Inner shell of a walking toy's right leg; 100,000 a year. Datum: hip axis and the leg's parting plane, distances toward the toy's middle.

- Hip rod: 3 mm. The gearbox boss ends at 15.7.
- Crank: 22 below the hip, 6 mm acetal pin on a 1.75 mm throw, reaching in to 12. It swings the leg 4.6° each way, with 60 N if the leg is held in mid-stride.
- A fixed 3 mm rod passes 15.5 behind the hip. It must stop a forced leg just past its stride. Inside the leg a link, 5.7 wide and lying from 12.7 to 13.5, hangs on this rod and keeps the sole level.
- Sole: a tray 38.8 wide, from 50 ahead to 33 behind, pivoting in a 4.55 mm hole 98 below the hip. It stays level, and an 8 mm wide skid at its heel ends 38.8 behind, its top 8.8 below the pivot. The sole pin, 3 mm thick and 40 long, crosses the tray 15.5 behind the pivot and holds the link.
- Outer shell: three 2.2 mm screws from outside, at (35.5 ahead, 84.5 down), (25 behind, 78 down), (8.5 behind, 45 down). Its seats for the bosses lie 1 mm beyond the parting plane.

Styling: boot and round knee. It will be dropped.

Hip bearing, crank slot and ankle must keep their distances, since 22 and 98 mm set the stride. One ABS moulding holds all three, and ABS takes the drops. Walls are 1.4 mm.

The leg's face lies at 15.5, leaving 0.2 mm to the gearbox. A 3.1 mm hip bore runs through a boss 6 mm long.

The crank slot is 6.2 mm wide and 10.5 long, which covers the throw. A pad thickens the wall there to 3 mm. The round pin meets the slot's straight side along a line, so 60 N presses with up to 0.418 × √(60 × 2,400/(3 × 3)) = 53 MPa, acetal on ABS. In such a contact ABS begins to yield at about 1.67 × 40 = 67 MPa, so the slot holds.

The rod passes a 5.8 mm hole. Its 1.4 mm of room, 15.5 mm from the hip, stops the leg at 5.2°.

The ankle is a 4.4 mm peg with a 6.4 mm shoulder, 0.2 mm from the sole, which keeps the tray centred. A notch in the heel clears the skid as the leg swings. Three bosses take the screws, so none shows on this side.

The part in build123d (millimetres):

```python
"""Right inner leg. x runs from the parting plane toward the toy's middle, y to its back and z up; the hip axis lies at y = -3, z = 109."""

import functools
import math
from build123d import *

WALL = 1.4
DRAFT = 0.7
PLAY = 0.2  # running clearance between mouldings
LEAD_IN = 0.5  # depth of the chamfer at the mouth of a bore
HIP_Y = -3
HIP_Z = 109
FOOT_HALF, SHIN_HALF, THIGH_OUT = 22, 15.5, 9
FOOT = [(-57.5, 8), (-14, 2.2), (8, 2.2), (36, 3.8), (33.5, 20), (29.5, 32), (24.5, 42.5), (22, 42), (22, 39), (-51, 29.5), (-51, 33), (-53.5, 33)]
SHIN = [(-38, 24), (17, 24), (19.5, 90), (-22.5, 90), (-25.5, 64)]
THIGH = [(-22.5, 80), (19, 80), (17.5, 113), (-12, 115.5), (-21, 115.5)]
BUTTRESS = [(7.5, 30), (18, 30), (19, 57), (11, 57)]
KNEE_Y, KNEE_Z, KNEE_R, KNEE_HALF = -15, 65, 14.5, 19.5
LEG_SCREWS = [(-38.5, 24.5), (22, 31), (5.5, 64)]
SHIN_RIVETS = [(-26.5 + 7 * k, 37.5 + 0.7 * k) for k in range(4)]
TOE_ARROW = [(0, 16), (12.5, 16), (0, 2.5)]
SOLE_HALF = 19.4
SKID_HALF = 4
HEEL_NOTCH = 5.7
SMALL_SCREW = (2.2, 6.5, 4.2, 1.8, 4.2)
MODULE = 0.5
BORE_PLAY = 0.1
IDLER = 52
CRANK_WHEEL = 36


def polar(centre, radius, angle):
    return centre[0] + radius * math.cos(math.radians(angle)), centre[1] + radius * math.sin(math.radians(angle))


def centres(a, b):
    return MODULE * (a + b) / 2


HIP = (HIP_Y, HIP_Z)
CRANK_AT = polar(HIP, centres(IDLER, CRANK_WHEEL), 270)
THROW = 1.75
CRANK_PIN_D = 6
LINK_Y = 12.5
ANKLE_Z = 11
ANKLE_D = 4.4
ANKLE_SHOULDER = 6.4
LINK_AT = (LINK_Y, HIP_Z)
HIP_ROD = (3, 90)
PLANES = {"X": (Plane.YZ, 1), "Y": (Plane.XZ, -1), "Z": (Plane.XY, 1)}


def outline(points, inset=0, radius=0):
    anticlockwise = sum(a[0] * b[1] - a[1] * b[0] for a, b in zip(points, [*points[1:], points[0]])) > 0
    with BuildSketch() as sketch:
        Polygon(*(points if anticlockwise else points[::-1]), align=None)
        if inset:
            offset(amount=-inset, kind=Kind.INTERSECTION)
        if radius:
            fillet(sketch.vertices(), radius)
    return sketch.sketch


def oblong(u0, u1, v0, v1, inset=0, radius=0):
    return outline([(u0, v0), (u1, v0), (u1, v1), (u0, v1)], inset, radius)


def prism(sketch, axis, start, end, taper=DRAFT):
    """The sketch, drawn across the axis at start and extruded to end, narrowing by taper."""
    plane, way = PLANES[axis]
    base, toward = plane.offset(start * way), plane.z_dir * math.copysign(1, (end - start) * way)
    with BuildPart() as body:
        for face in sketch.moved(base.location).faces():
            with BuildPart() as lump:
                extrude(face, abs(end - start), dir=toward)
                if taper:
                    draft([side for side in lump.faces() if abs(side.normal_at().dot(toward)) < 0.5], Plane(base.origin, z_dir=toward), taper)
    return body.part


def post(at, diameter, axis, start, end, taper=0):
    """A round boss, pin or hole along the axis."""
    plane, way = PLANES[axis]
    length = abs(end - start)
    base = Plane(plane.offset(start * way).from_local_coords(at), z_dir=plane.z_dir * way * (end - start))
    if taper:
        return Solid.make_cone(diameter / 2, diameter / 2 - length * math.tan(math.radians(taper)), length, base)
    return Solid.make_cylinder(diameter / 2, length, base)


def lead_in(at, diameter, axis, mouth, way, depth=LEAD_IN):
    """The 45 degree chamfer of a bore that starts at mouth and runs that way along the axis."""
    return post(at, diameter + 2 * depth + 0.2, axis, mouth - way * 0.1, mouth + way * (depth + 0.1), 45)


def ball(centre, radius):
    """A ball with its poles on the x axis and its seam underneath."""
    return Solid.make_sphere(radius, Plane(centre, x_dir=(0, 0, -1), z_dir=(1, 0, 0)))


def screw_boss(at, axis, root, joint, screw):
    """A boss from the wall to the joint, and its pilot hole."""
    way, pilot = math.copysign(1, joint - root), round(0.8 * screw[0], 2)
    foot = screw[4] + 2 * abs(joint - root) * math.tan(math.radians(0.55))
    return post(at, foot, axis, root, joint, 0.55), post(at, pilot, axis, joint, joint - way * min(abs(joint - root) - 0.8, screw[1] + 6), 0.55)


@functools.cache
def leg_body(outer, inset=0):
    """One half of a leg, on the +x side of its parting; the room is open under the foot and above the thigh."""
    foot = FOOT if not inset else [(FOOT[0][0] - 1.2, -2), (FOOT[3][0] + 1, -2), *FOOT[3:6], (25.8, 39.5), FOOT[9], (-54, 29.1)]
    thigh = THIGH if not inset else [*THIGH[:2], (17.2, 120), (-20.8, 120)]
    start = -1 if inset else 0
    with BuildSketch() as foot_side:
        add(outline(foot, inset))
        fillet([v for v in foot_side.vertices() if v.X > 26 and 10 < v.Y < 36], 40 - inset)  # curve of the heel
    with BuildPart() as shin:
        add(prism(outline(SHIN, inset), "X", start, SHIN_HALF - inset))
        if outer:
            split(bisect_by=Plane((SHIN_HALF, 0, 84), z_dir=(1, 0, 1.1)).offset(-inset), keep=Keep.BOTTOM)
    with BuildPart() as body:
        add(prism(foot_side.sketch, "X", start, FOOT_HALF - inset))
        if not inset:
            fillet(body.faces().sort_by(Axis.X)[-1].edges(), 0.6)
        add(shin.part)
        add(prism(outline(thigh, inset), "X", start, (THIGH_OUT if outer else SHIN_HALF) - inset))
        add(prism(outline(BUTTRESS, inset), "X", start, SHIN_HALF + 3.5 - inset))
        add(post((KNEE_Y, KNEE_Z), 2 * (KNEE_R - inset), "X", start, (SHIN_HALF + 1.5 - inset) if inset else KNEE_HALF, DRAFT))
    return body.part


def heel_notch():
    """Room for the sole's skid as the leg swings."""
    return prism(oblong(FOOT[3][0] - 3, FOOT[3][0] + 1, FOOT[3][1] - 1, HEEL_NOTCH), "X", -1, SKID_HALF + 1.2, 3)


def leg_half(outer):
    toe = Plane((0, *FOOT[0]), x_dir=(1, 0, 0), z_dir=(0, FOOT[0][1] - FOOT[-1][1], FOOT[-1][0] - FOOT[0][0]))
    ring_floor = SHIN_HALF + 1.5
    knee = lambda x: Plane((x, KNEE_Y, KNEE_Z), z_dir=(1, 0, 0))
    with BuildPart() as arrow:
        with BuildSketch(toe.offset(-0.5)):
            Polygon(*TOE_ARROW, align=None)
        extrude(amount=2)
        add(prism(outline([FOOT[0], FOOT[1], FOOT[-1]], -0.8), "X", 0, FOOT_HALF), mode=Mode.INTERSECT)
    with BuildPart() as half:
        add([leg_body(outer), arrow.part])
        add(post((KNEE_Y, KNEE_Z), 2 * KNEE_R - 7.5, "X", KNEE_HALF, ring_floor, 4), mode=Mode.SUBTRACT)
        add(Solid.make_cone(9, 3.4, 5.5, knee(ring_floor)))
        add([ball((KNEE_HALF - 0.3, *polar((KNEE_Y, KNEE_Z), KNEE_R - 2, 60 * k)), 1.2) for k in range(6)])
        add([ball((SHIN_HALF - 0.4, *at), 1.9) for at in SHIN_RIVETS])
        add([leg_body(outer, WALL), heel_notch()], mode=Mode.SUBTRACT)
        add(Solid.make_cone(8.4, 2.7, 5.6, knee(ring_floor - WALL - 0.1)), mode=Mode.SUBTRACT)
        add(post((HIP_Y, ANKLE_Z), ANKLE_D, "X", FOOT_HALF - 1, SOLE_HALF - 2))  # ankle peg
        add(post((HIP_Y, ANKLE_Z), ANKLE_SHOULDER, "X", FOOT_HALF - 1, SOLE_HALF + PLAY, DRAFT))  # its shoulder centres the sole, which keeps the sole pin in both walls
    return half.part


@functools.cache
def make_right_inner_leg():
    """With the hip bearing, the crank's slot and the way for the link rod, which stops a forced leg just past its stride."""
    with BuildPart() as shell:
        add(leg_half(False))
        for at in LEG_SCREWS:
            boss, pilot = screw_boss(at, "X", (FOOT_HALF if at[1] < KNEE_Z - 10 else SHIN_HALF) - 1, -1, SMALL_SCREW)
            add(boss)
            add(pilot, mode=Mode.SUBTRACT)
        add(post(HIP, 6.4, "X", SHIN_HALF - 1, SHIN_HALF - 6, DRAFT))
        with BuildSketch(Plane.YZ.offset(SHIN_HALF - 1)):
            with Locations(CRANK_AT):
                SlotCenterToCenter(2 * THROW + 0.8, CRANK_PIN_D + 3, rotation=90)
        extrude(amount=-2)
        with BuildSketch(Plane.YZ.offset(SHIN_HALF)):
            with Locations(CRANK_AT):
                SlotCenterToCenter(2 * THROW + 0.8, CRANK_PIN_D + PLAY, rotation=90)
            with Locations(HIP):
                Circle((HIP_ROD[0] + BORE_PLAY) / 2)
            with Locations(LINK_AT):
                Circle(2.9)
        extrude(amount=-7, mode=Mode.SUBTRACT)
        add(lead_in(HIP, HIP_ROD[0] + BORE_PLAY, "X", SHIN_HALF, -1), mode=Mode.SUBTRACT)
    return shell.part


result = make_right_inner_leg()
```
